- Backbone of a walk-behind glass lifter: joins the front axle to the mast. 150 a year.
- Datum: front axle line, 180 mm above the floor; y runs backward.
- Crossing it from side to side: axle tube, 48 mm, at y 0; guide tube, 38 mm, at y 72; lift actuators' pin, 35 mm, at y 450. All three lie at height 180.
- Front: a flat plate whose rear face is at y -120.
- Rear: an 80 mm wide mast leaning back 12°. Its front face passes y 748 at height 110 and y 774 at height 230.
- Top at height 230. It carries equipment on five 16 mm threaded bosses at y 57, 164, 210, 268 and 365.
- Hoses and cables run inside, through 36 mm grommets in the top at y 88, 131 and 680. The two vacuum hoses leave through the open rear end, into the mast by a 50 mm hole in its front face.
- Ground clearance at least 90 mm.
- Rated load bends it by 3 kN·m at the actuator pin.
- Indoor use, splashes.

The beam must resist bending, hide the hoses and accept three cross members. A closed tube does all three. I take S355 tube, 120 high, 80 wide and 5 thick, which leaves 110 mm under it.

At the actuator pin, with the pin's holes taken off, the section modulus is about 55,400 mm³. So 3 kN·m gives 54 MPa, and the static test adds a quarter.

It is sawn square in front and at 12° behind, to butt on the mast's face. All holes are drilled in one jig. Those for the axle tube, guide tube and pin go through both flanks and are 0.25 mm over size, so the pieces slide in for welding. They sit close to mid-height, where bending stress is low.

The boss holes and the three 36 mm ports pierce only the top wall. The underside stays whole.

CAD program (FreeCAD, mm):

```python
"""Beam. The origin lies on the floor, 180 mm below the front axle line; x runs across, y backward, z up."""

import FreeCAD as App
import Part
from FreeCAD import Vector
from math import cos, radians, tan

WELD_GAP = 0.25
WHEEL_D = 360
AXLE_Z = WHEEL_D / 2
GUIDE_Y = 72
AXLE_TUBE_D = 48
GUIDE_TUBE_D = 38
FRAME_LOW, FRAME_TOP, FRAME_W, FRAME_H, FRAME_WALL = 110, 230, 80, 120, 5
NOSE_Y = -128
FRONT_T = 8
PIVOT_Y = 1020
PIVOT_Z = 1100
MAST_LEAN = 12
LIFT_FOOT = (450, 180)
CROSS_PIN_D = 35
BEAM_PORTS = (88, 131, 680)
PORT_D = 36
THREAD_BOSS_D = 16
BOX_BOLTS = (210, 365)
BATTERY_Y = 268
RACK_BOLTS = (57, 164)
FAR = Vector(-1, 0, 0)
DOWN = Vector(0, 0, -1)


def mast_y(z, ahead):
    """Where a line along the mast, so far ahead of its middle, passes the height z."""
    return PIVOT_Y - (PIVOT_Z - z) * tan(radians(MAST_LEAN)) - ahead / cos(radians(MAST_LEAN))


def rounded_bar(w, h, r, length):
    """A bar along y, centred on the y axis, with its long edges rounded."""
    bar = Part.makeBox(w, length, h, Vector(-w / 2, 0, -h / 2))
    return bar.makeFillet(r, [e for e in bar.Edges if e.BoundBox.YLength > length / 2])


def hollow(w, h, wall, length):
    """A cold-formed tube, EN 10219."""
    outer = rounded_bar(w, h, 2 * wall, length)
    return outer.cut(rounded_bar(w - 2 * wall, h - 2 * wall, wall, length))


def rod(start, way, d, length):
    return Part.makeCylinder(d / 2, length, Vector(*start), way)


DECK_BOSSES = (*RACK_BOLTS, *BOX_BOLTS, BATTERY_Y)

beam = hollow(FRAME_W, FRAME_H, FRAME_WALL, 950)
beam.translate(Vector(0, NOSE_Y + FRONT_T, FRAME_LOW + FRAME_H / 2))

# the rear end is cut off along the front of the mast
low, top = FRAME_LOW - 10, FRAME_TOP + 10
behind = Part.Face(Part.makePolygon([
    Vector(-FRAME_W, mast_y(low, FRAME_H / 2), low),
    Vector(-FRAME_W, PIVOT_Y, low),
    Vector(-FRAME_W, PIVOT_Y, top),
    Vector(-FRAME_W, mast_y(top, FRAME_H / 2), top),
    Vector(-FRAME_W, mast_y(low, FRAME_H / 2), low),
])).extrude(Vector(2 * FRAME_W, 0, 0))
beam = beam.cut(behind)

for y, z, d in ((0, AXLE_Z, AXLE_TUBE_D), (GUIDE_Y, AXLE_Z, GUIDE_TUBE_D), (*LIFT_FOOT, CROSS_PIN_D)):
    beam = beam.cut(rod((FRAME_W / 2, y, z), FAR, d + WELD_GAP, FRAME_W))
for y, d in [(y, THREAD_BOSS_D + WELD_GAP) for y in DECK_BOSSES] + [(y, PORT_D) for y in BEAM_PORTS]:
    beam = beam.cut(rod((0, y, FRAME_TOP), DOWN, d, FRAME_WALL))

result = beam.removeSplitter()
Part.show(result)
```
